- Open-topped case of a 9 kg rack-mounted RF generator. It carries all units, screens RF and conducts earth faults. 400 a year, 35 °C air.
- Datum: front edge x0, centre line y0, underside z0. Envelope 500 x 440 x 85.5 mm.
- Floor, M3 standoffs (x,y): (172,137)(430,101)(375,189)(172,100)(250,196)(322,170)(482,96)(424,197)(385,73)(232,98)(172,180)(221,51)(279,51)(127,51)(366,51)(155,-11)(245,-11)(345,-11)(430/478,-11/42)(241/483,-182/-77); nut (99.5,49.5).
- Floor, M3 studs: (58/235/413,-31.5)(38,-60/-180)(123,93)(84/198,-56)(66/198,-203)(134,-76)(75.1/192.9,-178); M4 (32,199).
- Cover, M3: (31/242.5/372.5,±213.5)(493.5,0/±150).
- Front panel, M4 (y,z): (±211.5,20/58/73).
- Side walls (x,z): M4 (426/474,66). Wall +y: 80 mm fan (113,42.75), holes 71.5 apart; M3 (414/438/462/486,54.6). Wall -y: blower intake x52–232, z37–78.
- Rear (y,z): N jack (-185.5,48), holes 18.3 apart; C14 inlet (73.5,54), cut-out 27.5x32, screws ±20; D-subs 9/15/25-way (-16.5,65)(22.5,65)(14,18), screws 25/33.3/47 apart; M3 (-203/-168,50)(-129.5,29); M4 (112,70); M5 (110,30). Exhaust: y-195–-64, z9–25; y125–204, z18–79. Air inlet for the RF coils: y-193–-66, z62–79.

One piece has to hold everything and conduct, so I fold floor, side walls and rear wall from a single blank of 1.52 mm aluminium 5052-H32. It is passivated, because paint would insulate the joints.

The vents decide the cutting. The intake alone has 400 square holes of 3 mm, the rear wall 266 round ones of 4 mm, and the fan's grille 73 hexagons. A turret punch makes each with one stroke of a standard tool. These holes stay well under a finger's width.

Every bend has a 1.6 mm inner radius, and reliefs reach 2.5 mm past the bends, so that the corners fold without tearing. Flanges 12 mm wide stiffen the top edges and carry the cover's nuts. Tabs at the front corners take the panel's M4 studs. Two notches in one flange give room over the fan's upper screws.

Holes for pressed-in nuts and standoffs are 4.2 mm for M3 and 5.4 mm for M4. The rear wall stops 0.5 mm short of each side wall.

CAD program (CadQuery, mm):

```python
"""Chassis."""

import math
import cadquery as cq

T, R = 1.52, 1.6  # sheet and inner bend radius
BEND, RELIEF = T + R, 2.5
D, W, H, FLANGE = 500, 440, 85.5, 12
REAR, SIDE = D - T, W / 2 - T  # inner faces of the walls
M3_CLEAR = 3.4
M4_CLEAR = 4.5
CLINCH_D = 4.2
COVER_SCREWS = [(x, s * (W / 2 - 6.5)) for x in (31, 242.5, 372.5) for s in (-1, 1)] + [(D - 6.5, y) for y in (-150, 0, 150)]
INTAKE_X, INTAKE_Z, INTAKE_HOLE, INTAKE_PITCH = (73, 119, 165, 211), 57.5, 3, 4.3
VENT_D, VENT_PITCH, VENT_ROW, VENT_TOP = 4, 6, 4.4, 77
EXHAUST_W, EXHAUST_Z = 130, (9, 25)
SPARE_NUT = (99.5, 49.5)
CLINCH = {3: (CLINCH_D, 6.3, 1.5), 4: (5.4, 7.9, 2)}  # nuts: shank, body, height
BRACKET_NUTS = [(426, 66), (474, 66)]  # (x, z) in both side walls, M4, for the rack's rear brackets
PANEL_STUDS = [(s * 211.5, z) for s in (-1, 1) for z in (20, 58, 73)]
INLET, INLET_CUT, REAR_EARTH, FLOOR_EARTH = (73.5, 54), (27.5, 32), (112, 70), (32, 199)
GROUND_STUD = (110, 30)  # M5, outward, for the tool's earth strap
INLET_SCREWS = [(INLET[0] + y, INLET[1]) for y in (-20, 20)]
N_JACK = (-185.5, 48)
N_PITCH = 18.3
N_SCREWS = [(N_JACK[0] + s * N_PITCH / 2, N_JACK[1] + t * N_PITCH / 2) for t in (1, -1) for s in (-1, 1)]
PORTS = {"Serial port": ((-16.5, 65), 25), "Match port": ((22.5, 65), 33.3), "User port": ((14, 18), 47)}  # D-sub 9, 15, 25: place, screws apart
JACK_SCREWS = [(y + s * span / 2, z) for (y, z), span in PORTS.values() for s in (-1, 1)]
FAN = (113, H / 2)
FAN_PITCH = 71.5
FAN_SCREWS = [(FAN[0] + s * FAN_PITCH / 2, FAN[1] + t * FAN_PITCH / 2) for t in (1, -1) for s in (-1, 1)]
FAN_HOLES = (M4_CLEAR, 6)  # the lower screws cut their own thread, as no spanner reaches there
DEFLECTOR_STUD = (123, 93)
BAY_X = 46.5
BAY_Y = -40
RF_Y = -129.5
PARTITION_STUDS = [(x, BAY_Y + 8.5) for x in (58, 235, 413)] + [(BAY_X - 8.5, y) for y in (-60, -180)]
FIN_PITCH = 7
ROOT_Z = 25
SINK_Z = 33
SINK_SCREWS = [(x, RF_Y + s * 7.5 * FIN_PITCH) for x in (241, 483) for s in (-1, 1)]
SINK_END_SCREW = (RF_Y, (ROOT_Z + SINK_Z) / 2)
RETURN_Z = 50
RETURN_SPAN = 5 * FIN_PITCH
RETURN_STUDS = [(N_JACK[0] + s * RETURN_SPAN / 2, RETURN_Z) for s in (-1, 1)]
BLOWER = (134, -144)
PLATE_POSTS = [(84, -56), (198, -56), (66, -203), (198, -203)]


def ring_of(centre, radius, count, start):
    angles = [math.radians(start + k * 360 / count) for k in range(count)]
    return [(centre[0] + radius * math.cos(a), centre[1] + radius * math.sin(a)) for a in angles]


BLOWER_STUDS = ring_of(BLOWER, 68, 3, 90)
PCB_T, PCB_Z = 1.6, 10
DECK = PCB_Z + PCB_T
WALL_DIODES = [414 + 24 * k for k in range(4)]
SINK_POST = (232, 98)  # carries the board by the sink's middle and its plug
PLUG_POST = (172, 180)  # takes the push on the fan's terminal and the flat cable's plug
CLIP_Z = 43
BOARDS = {
    "Supply board": [(172, 137), (430, 101), (375, 189), (172, 100), (250, 196), (322, 170), (482, 96), (424, 197), (385, 73), SINK_POST],
    "Auxiliary board": [(221, 51), (279, 51), (127, 51), (366, 51), (155, -11), (245, -11), (345, -11)],
    "Interface board": [(x, y) for x in (430, 478) for y in (-11, 42)],
}
FLOOR_STANDOFFS = [p for posts in BOARDS.values() for p in posts]
FLOOR_STUDS = [*PARTITION_STUDS, DEFLECTOR_STUD, *PLATE_POSTS]
CLIP_STUDS = [(x, DECK + CLIP_Z) for x in WALL_DIODES]


def strip(points, t=T, r=R):
    """The section of a bent strip along its centre line."""
    points = [cq.Vector(*p) for p in points]
    lefts = [cq.Vector(a.y - b.y, b.x - a.x).normalized() for a, b in zip(points, points[1:])]
    mitres = [(p, (m + n) * (t / 2 / (1 + m.dot(n))), m.cross(n).z) for p, m, n in zip(points, lefts[:1] + lefts, lefts + lefts[-1:])]
    corners = [(p - out, -turn) for p, out, turn in mitres] + [(p + out, turn) for p, out, turn in mitres[::-1]]
    section = cq.Sketch().polygon([p for p, _ in corners] + [corners[0][0]])
    for p, turn in corners:
        if abs(turn) > 0.01:
            corner = cq.NearestToPointSelector(p.toTuple())
            section = section.reset().vertices(corner).fillet(r if turn > 0 else r + t)
    return section.reset()


def vents(middle, columns, rows):
    return [(middle + (c - (columns - 0.5) / 2 + (1 - r % 2) / 2) * VENT_PITCH, VENT_TOP - r * VENT_ROW) for r in range(rows) for c in range(columns)]


def d_shape(span, more=0):
    """The shell of a D-sub connector whose screws stand span apart."""
    shell = cq.Sketch().trapezoid(span - 7.5 + 2 * more, 8 + 2 * more, 80, angle=180)
    return shell.vertices().fillet(2.5 + more).reset()


def grille(pitch=7.5, radius=33):
    spots = [(r * 6.5, (c + r % 2 / 2) * pitch) for r in range(-5, 6) for c in range(-5, 5)]
    return [p for p in spots if math.hypot(*p) < radius]


side, back, top, inset = (W - T) / 2, D - T / 2, H - T / 2, BEND + RELIEF

# floor, side walls and their flanges
chassis = (
    cq.Workplane("YZ")
    .placeSketch(strip([(FLANGE - W / 2, top), (-side, top), (-side, T / 2), (side, T / 2), (side, top), (W / 2 - FLANGE, top)]))
    .extrude(D)
)

# reliefs at the floor's corners
reliefs = (
    cq.Workplane("XY")
    .pushPoints([(D - (FLANGE + 1) / 2, s * (W - inset) / 2) for s in (-1, 1)])
    .rect(FLANGE + 1, inset)
    .extrude(inset)
)
chassis = (
    chassis.cut(reliefs)
    .cut(cq.Workplane("XY", origin=(D, 0, 0)).box(2 * inset, W, 2 * inset))
    .cut(cq.Workplane("XY").box(2 * inset, W, 2 * H))
)

# rear wall and its flange
rear_wall = cq.Workplane("XZ").placeSketch(strip([(0, T / 2), (back, T / 2), (back, H - inset)])).extrude(W / 2 - inset, both=True)
rear_flange = cq.Workplane("XZ").placeSketch(strip([(back, H / 2), (back, top), (D - FLANGE, top)])).extrude(W / 2 - FLANGE - 0.5, both=True)
chassis = (
    chassis.union(rear_wall)
    .union(rear_flange)
    .union(cq.Workplane("XY", origin=(back, 0, H / 2)).box(T, 2 * SIDE - 1, H - 2 * inset))
)

# tabs for the front panel
for s in (-1, 1):
    tab = strip([(T / 2, s * (W / 2 - 15)), (T / 2, s * side), (2 * inset, s * side)])
    chassis = chassis.union(cq.Workplane("XY", origin=(0, 0, inset)).placeSketch(tab).extrude(H - 2 * inset))

floor_holes = (
    cq.Workplane("XY")
    .pushPoints([*FLOOR_STANDOFFS, PLUG_POST, *SINK_SCREWS, SPARE_NUT])
    .circle(CLINCH_D / 2)
    .pushPoints(FLOOR_STUDS + BLOWER_STUDS)
    .circle(3 / 2)
    .pushPoints([FLOOR_EARTH])
    .circle(4 / 2)
    .extrude(T)
)
flange_holes = (
    cq.Workplane("XY", origin=(0, 0, H - T))
    .pushPoints(COVER_SCREWS)
    .circle(CLINCH_D / 2)
    .pushPoints([(x, W / 2 - FLANGE) for x, _ in FAN_SCREWS[:2]])  # notches over the fan's screws
    .rect(12, 8)
    .extrude(T)
)
bracket_holes = cq.Workplane("XZ").pushPoints(BRACKET_NUTS).circle(CLINCH[4][0] / 2).extrude(W / 2, both=True)
panel_holes = cq.Workplane("YZ").pushPoints(PANEL_STUDS).circle((M4_CLEAR + 0.1) / 2).extrude(T)
chassis = chassis.cut(floor_holes).cut(flange_holes).cut(bracket_holes).cut(panel_holes)

# the blower's intake
for x in INTAKE_X:
    intake = (
        cq.Workplane("XZ", origin=(x, -SIDE, INTAKE_Z))
        .rarray(INTAKE_PITCH, INTAKE_PITCH, 10, 10)
        .rect(INTAKE_HOLE, INTAKE_HOLE)
        .extrude(T)
    )
    chassis = chassis.cut(intake)

# the fan's grille, its hexagons with a corner up
fan_plane = cq.Plane(origin=(FAN[0], W / 2, FAN[1]), xDir=(0, 0, 1), normal=(0, -1, 0))
fan_grille = cq.Workplane(fan_plane).pushPoints(grille()).polygon(6, 6 / math.cos(math.pi / 6)).extrude(T)
fan_side_holes = (
    cq.Workplane("XZ", origin=(0, W / 2, 0))
    .pushPoints(FAN_SCREWS[:2])
    .circle(FAN_HOLES[0] / 2)
    .pushPoints(FAN_SCREWS[2:])
    .circle(FAN_HOLES[1] / 2)
    .pushPoints(CLIP_STUDS)
    .circle(3 / 2)
    .extrude(T)
)
chassis = chassis.cut(fan_grille).cut(fan_side_holes)

rear_holes = (
    cq.Workplane("YZ", origin=(REAR, 0, 0))
    .pushPoints([(RF_Y, sum(EXHAUST_Z) / 2)])
    .rect(EXHAUST_W, EXHAUST_Z[1] - EXHAUST_Z[0])
    .pushPoints([SINK_END_SCREW, *JACK_SCREWS])
    .circle(M3_CLEAR / 2)
    .pushPoints(N_SCREWS + INLET_SCREWS)
    .circle(CLINCH_D / 2)
    .pushPoints(RETURN_STUDS)
    .circle(3 / 2)
    .pushPoints([N_JACK])
    .circle(13 / 2)
    .pushPoints([REAR_EARTH])
    .circle(4 / 2)
    .pushPoints([GROUND_STUD])
    .circle(5 / 2)
    .pushPoints([INLET])
    .rect(*INLET_CUT)
    .extrude(T)
)
chassis = chassis.cut(rear_holes)
for (y, z), span in PORTS.values():
    # the plug's shell passes through
    chassis = chassis.cut(cq.Workplane("YZ", origin=(REAR, y, z)).placeSketch(d_shape(span, 1.4)).extrude(T))
rear_vents = (
    cq.Workplane("YZ", origin=(REAR, 0, 0))
    .pushPoints(vents(RF_Y, 21, 4) + vents(164, 13, 14))  # the latter are the supply's exhaust
    .circle(VENT_D / 2)
    .extrude(T)
)
chassis = chassis.cut(rear_vents)

result = chassis
```
